- Job: a seat that keeps a battery pack from sliding on a quadcopter's flat top plate and off the screw heads there.
- Datum: middle of the plate, x to the right, y forward. One pad lies on the right half; the same piece, turned half a turn, lies on the left.
- Pack: 50 mm wide, 700 g, strapped down. Hard climbs press it on the pad with up to 43 N.
- Screw heads, 5.7 mm across and 1.65 mm high: at x 15.25, y 19.75 and -10.75 (at the same y on the left half, so the turned piece meets them with the signs of y swapped), and at x 52.7, y ±31.5.
- Strap slots that must stay open: 5 mm wide at x 0, 4 mm wide and 36 mm long at x 31, 4.5 mm wide at x 62.
- Outdoors, dry, up to 40 °C.
- 6,000 a year.

The pack must rest on rubber and never on a screw head. A 3 mm sheet stands 1.35 mm above the 1.65 mm heads. Chloroprene grips the pack and stands outdoor use. With an adhesive back, the pad is cut in one stroke of a steel-rule die, so every feature is a plain outline with corners rounded to 1.5 mm or more.

The rim runs from x 3.5 to 53, which keeps it 1 mm off the middle strap slot. A 6.5 mm slot clears the inner heads by 0.4 mm a side. It is 47 mm long and symmetrical, so it suits both halves. The outer corners are cut off by 4.5 mm to pass the heads at x 52.7. A C-shaped window from x 28 frees the slot at x 31, and its tongue keeps rubber under the pack's outer half. About 2,000 mm² remains, so 43 N presses with only 0.02 MPa.

The model, in CadQuery:

```python
"""Battery pad."""

import cadquery as cq

STACK = 30.5
PAD_X0, PAD_X1, PAD_L, PAD_T, PAD_CHAMFER = 3.5, 53, 62, 3, 4.5  # the packs lie clear of every screw head
PAD_SLOT_W, PAD_CUT_L, PAD_CUT_X, PAD_TONGUE_X, PAD_TONGUE_L = 6.5, 46, (28, 48), 40, 31


def pad_outlines():
    """Corners of the pad's rim and of its C-shaped window."""
    both = lambda half: half + [(x, -y) for x, y in half[::-1]]
    rim = both([(PAD_X1, PAD_L / 2 - PAD_CHAMFER), (PAD_X1 - PAD_CHAMFER, PAD_L / 2), (PAD_X0, PAD_L / 2)])
    window = both([(PAD_TONGUE_X, PAD_TONGUE_L / 2), (PAD_CUT_X[1], PAD_TONGUE_L / 2), (PAD_CUT_X[1], PAD_CUT_L / 2), (PAD_CUT_X[0], PAD_CUT_L / 2)])
    return rim, window


PAD_R = 1.5

rim, window = pad_outlines()
slot = cq.Workplane("XY").center(STACK / 2, 0).slot2D(PAD_CUT_L + 1, PAD_SLOT_W, 90).extrude(PAD_T)
pad = (
    cq.Workplane("XY")
    .polyline(rim).close()
    .polyline(window).close()
    .extrude(PAD_T)
    .edges("|Z").fillet(PAD_R)
    .cut(slot)
)

result = pad
```
